- Left front post of a corner TV cabinet, between the front frame and a side that runs outward and back at 45 degrees.
- Datum: floor z = 0, front face y = 0, face toward the cabinet's middle x = 0; x runs outward.
- Ending at x = 0: bottom rail (z 75 to 94) and middle rail (z 249 to 271), both y 3 to 72; top rail (z 686 to 705, y 3 to 110), which must drop in from above, last; a drawer stile 19 thick, y 9 to 28, z 94 to 249.
- The side's outer face starts at x 41, y 28. Inward from it: lower rail 0 to 22 (z 76 to 138); solid panel edge 6 to 11.7 (z 126 to 705), reaching 9 into the leg and moving 2 each way; upper rail 22 to 41 (z 635 to 705).
- Top at z 705; a 3 mm floor glide below.
- Load 1,000 N down. Dry winters, damp summers.
- 120 a year.

The leg has to turn the frame through 45 degrees, so its rear corner is bevelled and the side butts square against it. A section of 41 x 64 gives a bevel 51 wide, enough for the two side rails, 22 and 19 thick, one behind the other.

It is oak, ripped, bevelled and routed. At the weakest level, through three dowel holes and the groove, about 1,470 mm² remains: 1,000 N gives 0.7 N/mm², so the joints set the size.

- Lower two rails: three 8 mm dowel holes each, 18 deep. The drawer stile gets two.
- Top rail: a dovetail socket 12 deep, open at the top, so the rail drops in last and still ties the leg.
- Side: a mortise 19 deep for the lower rail. Above it a groove 12 deep leaves the panel 3 mm to swell. The upper rail has its own mortise, 12 deep.

The mortise lies between the dowel heights, so they don't meet. The front edges are rounded to 2 mm for hands.

CAD program (OpenSCAD, mm):

```openscad
// Left front leg, made as the right one and mirrored: it lies at x = -41 to 0, so the brief's x is reversed in the result.

$fn = 96;
eps = 0.01;

BOARD = 19;
PLY = 18;
EASE = 2;  // radius of the edges that a hand meets
FIT = 0.2;  // glue play
TENON_T = 6;
MORTISE_D = 19;
GROOVE_W = TENON_T + FIT;  // for panels and stub tenons
GROOVE_D = 12;
DOVETAIL_ANGLE = 76;
DOVETAIL_BREAK = 1.5;  // the socket's mouth is broken to clear the tail's round root
HEIGHT = 730;
TOP_T = 25;
CASE_H = HEIGHT - TOP_T;
LEG_W = 41;
LEG_D = 64;
LEG_SIDE = 28;
LEG_SECTION = [[0, 0], [LEG_W, 0], [LEG_W, LEG_SIDE], [LEG_W + LEG_SIDE - LEG_D, LEG_D], [0, LEG_D]];
GLIDE_T = 3;
NAIL_PILOT = [1.4, 19];
FRONT_FOOT = [20, 13];
DOWEL_D = 8;
DOWEL_IN_LEG = 17;
RAIL_DOWEL_Y = [13, 27, 41];
STILE_DOWEL_Z = [-32, 32];
// the drawer opening lies between the two heights
BOTTOM_Z = 94;
DECK_Z = 249;
MIDDLE_RAIL_T = 22;
STILE_FRONT = 9;
// the top rail's lapped dovetail
RAIL_TAIL_W = 22;
RAIL_TAIL_L = 12;
RAIL_TAIL_T = 8;
RAIL_TAIL_Y = 27;
SIDE_RAIL_T = 22;
SIDE_RAIL_H = 62;
SIDE_TENON_Z = 19;  // above the rail's lower edge
SIDE_PANEL_SET = 6;
SIDE_GROOVE_Y = SIDE_PANEL_SET + TENON_T / 2;
// behind the side panel
UPPER_RAIL_H = 70;
UPPER_TENON_W = 24;
FLOOR_GAP = BOTTOM_Z - PLY;
SIDE_GROOVE_Z = FLOOR_GAP + SIDE_RAIL_H - GROOVE_D;
UPPER_RAIL_Z = CASE_H - UPPER_RAIL_H / 2;
TRACK_D = 6;
TRACK_Z = DECK_Z + MIDDLE_RAIL_T - TRACK_D;
DRAWER_Z = (BOTTOM_Z + DECK_Z) / 2;
BEVEL = [LEG_W, LEG_SIDE, 0];  // the angled side, in the right front leg
DOWELS = concat(
    [for (z = [BOTTOM_Z - BOARD / 2, (DECK_Z + TRACK_Z) / 2], y = RAIL_DOWEL_Y) [y, z]],
    [for (z = STILE_DOWEL_Z) [STILE_FRONT + BOARD / 2, DRAWER_Z + z]]
);


// A routed slot with round ends in the angled side, for an upright tenon of that width.
module mortise(y, z, width, depth) {
    translate(BEVEL)
        rotate([0, 0, 135])
            hull()
                for (end = [-width / 2, width / 2])
                    translate([y, -eps, z + end])
                        rotate([-90, 0, 0])
                            cylinder(d = GROOVE_W, h = depth + eps);
}

// A dovetail socket, open at the leg's top and inner face, with a round lower end.
module socket(width, depth, reach) {
    slope = 1 / tan(DOVETAIL_ANGLE);
    waist = width / 2 - (depth - DOVETAIL_BREAK) * slope;
    outline = [[depth, width / 2], [DOVETAIL_BREAK, waist], [-eps, waist + DOVETAIL_BREAK + eps]];

    translate([0, RAIL_TAIL_Y, CASE_H - reach]) {
        linear_extrude(reach + eps)
            polygon(concat(outline, [for (i = [2:-1:0]) [outline[i].x, -outline[i].y]]));
        rotate([0, 90, 0])
            rotate_extrude()
                polygon(concat([[0, depth]], [for (p = outline) [p.y, p.x]], [[0, -eps]]));
    }
}

module glide_hole(foot) {
    translate([foot.x, foot.y, GLIDE_T - eps])
        cylinder(d = NAIL_PILOT[0], h = NAIL_PILOT[1] + eps);
}

module dowel_holes() {
    for (p = DOWELS)
        translate([-eps, p[0], p[1]])
            rotate([0, 90, 0])
                cylinder(d = DOWEL_D, h = DOWEL_IN_LEG + 1 + eps);
}

module leg_section() {
    intersection() {
        polygon(LEG_SECTION);
        offset(r = EASE)
            translate([EASE, EASE])
                square([LEG_W - 2 * EASE, LEG_D]);
    }
}

module right_front_leg() {
    difference() {
        translate([0, 0, GLIDE_T])
            linear_extrude(CASE_H - GLIDE_T)
                leg_section();
        dowel_holes();
        socket(RAIL_TAIL_W, RAIL_TAIL_L, RAIL_TAIL_T);
        side_joints();
        mortise(SIDE_RAIL_T + BOARD / 2, UPPER_RAIL_Z, UPPER_TENON_W, GROOVE_D);
        glide_hole(FRONT_FOOT);
    }
}

// A leg's mortise for the side rail, and above it the groove for the side panel.
module side_joints() {
    for (joint = [[FLOOR_GAP + SIDE_TENON_Z, SIDE_GROOVE_Z, MORTISE_D], [SIDE_GROOVE_Z, CASE_H, GROOVE_D]]) {
        low = joint[0];
        high = joint[1];
        mortise(SIDE_GROOVE_Y, (low + high) / 2, high - low, joint[2]);
    }
}


mirror([1, 0, 0])
    right_front_leg();
```
